- Sits inside a mower's rear bumper and backs it, so that a hard push from behind ends in the body.
- Datum: ground under the rear axle's middle, tail toward +y, mm.
- Bumper ribs: their ends are at y 164, x ±20 and ±75, from z 80 upward.
- Bumper's lower flange: top face at z 75.4, with open notches for two 3.5 x 13 thread-forming screws at (±124, 153), driven from below.
- Body: four upright ribs at x ±20 and ±55, with faces at about y 142. Bumper and beam float 5 mm toward them in normal use and mustn't touch.
- Load: allow 107 N on any one bumper rib, as much as the mower's full reverse thrust.
- Outdoors, out of sight.
- 50,000 a year.

The space runs from y 147, where the beam would touch the body in normal float, to the bumper's ribs at 164. I fill it from 148.5 to 163.8. That leaves 0.2 mm to the ribs, and over 1 mm to the body at the end of the float, which only a hard push closes.

The worst place for the load is the rib at x = 75, 20 mm outside the body's nearest rib: 107 x 20 = 2,140 N mm. A channel 24 mm high with 2.4 mm walls has a section modulus of about 620 mm³, so the stress is about 3.5 MPa. PP-GF30 carries that easily. The rear wall has more to bear, since the bumper's rib meets it between the cross ribs at 55 and 85. Taken as a strip 24 mm high and 2.4 mm thick across those 30 mm, it sees 107 x 20 x 10 / 30 = 713 N mm on 23 mm³, or about 31 MPa. PP-GF30 breaks at about 70 MPa or more at room temperature, so the wall holds, with a factor of about two.

The channel is open at the bottom, so the core comes straight out and no slide is needed. Six cross ribs join its walls. Those at ±20 and ±55 stand in line with the body's ribs, where the front wall would otherwise be pushed in. The other pair is at ±85. At ±75 it would stand in line with the bumper's ribs and spare the rear wall that bending, so I'd move it there before the mould is cut.

At each end a boss reaches down to the bumper's flange and takes a screw.

The part in CadQuery (millimetres):

```python
"""Bumper beam. It backs the bumper's ribs, and takes a push from behind into the body."""

import math
import cadquery as cq

SIDES = (1, -1)
WALL = 3.5
LEAST_DRAFT = 0.6
CASE_SCREW = (3.5, 13)
SILL_Z = (72.6, 75.4)
BEAM_PLAN, BEAM_Z, BEAM_T, BEAM_SCREW = [(121.5, 148.5, 2), (121.5, 158.5, 2), (100, 163.8, 10)], (76, 100), 2.4, (124, 153)
BEAM_RIBS = (20, 55, 85)


def tan(degrees):
    return math.tan(math.radians(degrees))


def outline(corners, z=0.0, inset=0.0):
    """A closed convex outline at height z through corners (x, y, radius), counter-clockwise, moved inward by inset."""
    arcs = []
    for before, (x, y, r), after in zip(corners[-1:] + corners[:-1], corners, corners[1:] + corners[:1]):
        at = cq.Vector(x, y, z)
        u = (at - cq.Vector(*before[:2], z)).normalized()
        v = (cq.Vector(*after[:2], z) - at).normalized()
        half_turn = u.getAngle(v) / 2
        inward = cq.Vector(-u.y - v.y, u.x + v.x, 0).normalized()
        at = at + inward * (inset / math.cos(half_turn))
        r = max(r - inset, 0.3)
        leg, rise = r * math.tan(half_turn), r / math.cos(half_turn) - r
        arcs.append((at - u * leg, at + inward * rise, at + v * leg))
    edges = []
    for a, b in zip(arcs, arcs[1:] + arcs[:1]):
        edges += [cq.Edge.makeThreePointArc(*a), cq.Edge.makeLine(a[2], b[0])]
    return cq.Wire.assembleEdges(edges)


def whole(half):
    """A symmetric outline's corners, from those of its left half, nose first."""
    return list(half) + [(-x, y, r) for x, y, r in reversed(half)]


def prism(corners, z0, z1, inset=0.0, draft=0.0):
    """The outline drawn from z0 to z1; it narrows on the way by draft."""
    ends = [outline(corners, z0, inset), outline(corners, z1, inset + abs(z1 - z0) * tan(draft))]
    return cq.Workplane(obj=cq.Solid.makeLoft(ends, True))


def turned(profile, places):
    """The profile (r, z) revolved about an upright axis at each of the places."""
    solid = cq.Workplane("XZ").polyline(profile).close().revolve(360, (0, 0, 0), (0, 1, 0)).val()
    return cq.Workplane("XY").pushPoints(places).eachpoint(lambda loc: solid.moved(loc))


(low, high), plan = BEAM_Z, whole(BEAM_PLAN)
seats = [(s * BEAM_SCREW[0], BEAM_SCREW[1]) for s in SIDES]

beam = prism(plan, low, high, 0, LEAST_DRAFT).cut(prism(plan, low - 1, high - BEAM_T, BEAM_T, LEAST_DRAFT))

# drafted ribs, 1.8 thick at the root
back, front = BEAM_PLAN[0][1] + 1, BEAM_PLAN[-1][1] - 1
root, tip = high - 1, low + 2
less = 2 * (root - tip) * tan(LEAST_DRAFT)
rib = (
    cq.Workplane("XY", origin=(0, (back + front) / 2, root))
    .rect(1.8, front - back)
    .workplane(offset=tip - root)
    .rect(1.8 - less, front - back - less)
    .loft(ruled=True)
)
for x in BEAM_RIBS:
    for s in SIDES:
        beam = beam.union(rib.translate((s * x, 0, 0)))

# round screw posts, which widen toward the sill
top, mouth = high - 0.5, SILL_Z[1]
beam = beam.union(
    turned([(0, mouth), (3.5 + (top - mouth) * tan(LEAST_DRAFT), mouth), (3.5, top), (0, top)], seats)
)

# pilot holes: straight as deep as the screw grips, and drafted from there to the end
r, lead = round(0.8 * CASE_SCREW[0], 1) / 2, 0.3
seat, end = mouth + CASE_SCREW[1] - WALL, high - 3
beam = beam.cut(
    turned(
        [
            (0, mouth),
            (r + lead, mouth),
            (r, mouth + lead),
            (r, seat),
            (r - (end - seat) * tan(LEAST_DRAFT), end),
            (0, end),
        ],
        seats,
    )
)

result = beam
```
